- Moves both fingers of an air gripper and carries the magnet that its sensors detect.
- Datum: axis of a crosswise 1 × 6.8 mm needle roller on the nose, free to turn. Distances run rearwards.
- Two finger arms flank the nose, their faces 1.32 mm apart.
- The rod slides in a 2.0 mm bearing and a 2 × 4 mm lip seal, which is fitted over the nose.
- Cylinder: 6 mm. Seal: 6 × 3.6 × 0.9 mm.
- Rear stop meets the crown at 24.5.
- Ring magnet 5.6 × 4 × 2.5 mm, middle at 19.75, slid on from the nose; it must carry no load.
- In front of it goes a pressed ring, 3.0 mm bore, 2.5 long, from 15.9 to 18.4. It passes on stop blows estimated at 240 N.
- Air force: 17 N pushing, 15 N pulling. Stroke 2.5 mm.
- 12,000 a year.

Rod and head are one piece, so there is no joint to work loose at this size. Stainless 303 turns well and doesn't draw the magnet's field away from the sensors.

The steps grow towards the head, so the magnet and the pressed ring slide on from the nose: rod 1.96 mm, press seat 3.01, magnet step 3.94, head 5.9. The shoulder at 18.4 stops the pressed ring. Allowing for a small chamfer in the ring's bore, it bears on about 4 mm², so 240 N makes 58 MPa. The magnet's step is 2.6 mm long for a 2.5 mm magnet, which therefore stays unloaded.

The head is 3.5 mm long, with a 1.1 mm wide groove for the seal.

Two flats leave a tongue 1.2 mm thick between the finger arms, with a 1.05 mm cross hole for the roller. Beside the hole about 0.9 mm² remains, so the 15 N pull makes under 20 MPa. Ramps at the end of the flats lead the seal's lip onto the rod. The rod and press seat are ground last.

The part in build123d (millimetres):

```python
"""Piston. Piston and rod in one. Origin: the roller's axis."""

from math import radians, tan
from build123d import *

EDGE = 0.2
LEAD_ANGLE = 30
BORE_D = 6
ROLLER_HOLE_D = 1.05
BREAK = 0.1
ROD_BORE_D = 2  # leaves the closing side the area that the rated grip needs
ROD_D, ROD_LEAD = ROD_BORE_D - 0.04, 0.25
NOSE_L, TONGUE_T, TONGUE_TOP = 1.7, 1.2, 2.8
CROWN, HEAD_D, HEAD_L = 24.5, BORE_D - 0.1, 3.5
SEAL_GROOVE_D, SEAL_GROOVE_W = 3.6, 1.1  # for a 6 x 3.6 x 0.9 pneumatic piston seal
MAGNET_BORE_D = 4
MAGNET_L = 2.5
MAGNET_SEAT_D, MAGNET_GAP = MAGNET_BORE_D - 0.06, 0.1  # the magnet is bonded on this step, whose shoulder stops the holder
COLLAR_BORE_D, COLLAR_L, COLLAR_PRESS = 3, 2.5, 0.01  # magnet holder
COLLAR_SEAT_D = COLLAR_BORE_D + COLLAR_PRESS
MAGNET_Z = CROWN - HEAD_L - MAGNET_L
SHOULDER_Z = MAGNET_Z - MAGNET_GAP
COLLAR_Z = SHOULDER_Z - COLLAR_L


def lead_length(step):
    """Length of a lead-in cone that widens by step a side."""
    return step / tan(radians(LEAD_ANGLE))


def half_section(outline):
    """The face that is revolved about Z, from (diameter, z) corners."""
    with BuildSketch(Plane.XZ) as section:
        with BuildLine():
            Polyline([(d / 2, z) for d, z in outline], close=True)
        make_face()
    return section.sketch


def gland(outer_d, root_d, middle, width):
    """Corners of the piston seal's groove, going up."""
    low, high = middle - width / 2, middle + width / 2
    return [(outer_d, low), (root_d, low), (root_d, high), (outer_d, high)]


under_head = CROWN - HEAD_L
with BuildPart() as piston:
    revolve(half_section([
        (0, -NOSE_L), (ROD_D - 2 * ROD_LEAD, -NOSE_L), (ROD_D, lead_length(ROD_LEAD) - NOSE_L), (ROD_D, COLLAR_Z),
        (COLLAR_SEAT_D - 2 * EDGE, COLLAR_Z), (COLLAR_SEAT_D, COLLAR_Z + lead_length(EDGE)),
        (COLLAR_SEAT_D, SHOULDER_Z), (MAGNET_SEAT_D, SHOULDER_Z), (MAGNET_SEAT_D, under_head),
        (HEAD_D - 2 * EDGE, under_head), (HEAD_D, under_head + EDGE),
        *gland(HEAD_D, SEAL_GROOVE_D, CROWN - HEAD_L / 2, SEAL_GROOVE_W),
        (HEAD_D, CROWN - EDGE), (HEAD_D - 2 * EDGE, CROWN), (0, CROWN),
    ]), Axis.Z)

    # Two flats leave the tongue that carries the roller; their ramps lead the rod seal's lip onto the rod.
    with BuildSketch(Plane.YZ):
        flat, ramp = TONGUE_T / 2, TONGUE_T / 2 + BREAK
        Polygon((flat, -NOSE_L), (ROD_D, -NOSE_L), (ROD_D, TONGUE_TOP + lead_length(ROD_D - ramp)),
                (ramp, TONGUE_TOP), (flat, TONGUE_TOP), align=None)
        mirror(about=Plane.YZ)
    extrude(amount=ROD_D, both=True, mode=Mode.SUBTRACT)
    with Locations(Plane.XZ):
        Hole(ROLLER_HOLE_D / 2)

result = piston.part
```
